Two plastic blade grips of a small tail rotor turn on this part, which itself is fixed to the end of the drive shaft. The datum is where the shaft's axis crosses the blades' common axis. The shaft is 3 mm in diameter, with a flat 1.1 mm from its axis that extends 2.5 mm to either side of the datum. Along the blades' axis, each grip begins 3.3 mm out with a bore of 4.15 mm. Its one ball bearing, 2 x 6 x 3 mm, lies from 7 to 10 mm out and must be held by its inner ring. At top speed, 12,700 rpm, blade and grip together pull outwards with about 185 N. The rotor must come off with a hex key and a screwdriver, and it works in wet grass. Yearly need: 5,000.

A pull of 185 N on so small a part calls for metal threads, and wet grass for stainless steel; grade 303 turns and taps cleanly. The whole shape is round about the blades' axis, so a lathe makes it from both ends.

The middle is 9 mm across, which leaves room for an M3 set screw on the shaft's flat. A 4 mm spindle on each side reaches 7 mm out. It runs in the grip's 4.15 mm bore with 0.15 mm of play and steadies the grip, which has only one bearing. The spindle's tip narrows to 3.1 mm and touches the inner ring only.

An M2 thread goes right through along the blades' axis. A 6 mm screw through each bearing has 3 mm of thread in the spindle; its thread sees 185 / 2.07 = 89 MPa and the spindle round it 20 MPa. The shaft's bore and the set screw's hole are drilled afterwards in a jig, square to the spindles.

The model, in FreeCAD:

```python
"""Tail hub. Its spindles along z, the shaft along y, the set screw on +x."""

import FreeCAD as App
import Part
from FreeCAD import Vector

SMALL_SHAFT = 3
TAIL_HUB_D = 9
TAIL_SPINDLE = 7
X, Y, Z = Vector(1, 0, 0), Vector(0, 1, 0), Vector(0, 0, 1)


def hole(d, start, end):
    """A round cutter from one point to another."""
    run = end - start
    return Part.makeCylinder(d / 2, run.Length, start, run)


def turned(*corners):
    """Revolves corners (r, z) about z."""
    points = [Vector(r, 0, z) for r, z in corners]
    profile = Part.Face(Part.makePolygon(points + points[:1]))
    return profile.revolve(Vector(0, 0, 0), Z, 360)


TAIL_HUB_HALF = [(TAIL_HUB_D / 2, 2.2), (TAIL_HUB_D / 2 - 0.8, 3), (2, 3), (2, TAIL_SPINDLE - 0.5), (1.55, TAIL_SPINDLE)]

half = [*TAIL_HUB_HALF, (0, TAIL_SPINDLE)]
hub = turned(*[(r, -z) for r, z in half[::-1]], *half)
hub = hub.cut(hole(SMALL_SHAFT + 0.01, Y * -TAIL_HUB_D, Y * TAIL_HUB_D))
hub = hub.cut(hole(3, Vector(0, 0, 0), X * TAIL_HUB_D))
hub = hub.cut(hole(2, Z * -TAIL_SPINDLE, Z * TAIL_SPINDLE))

result = hub
Part.show(result)
```
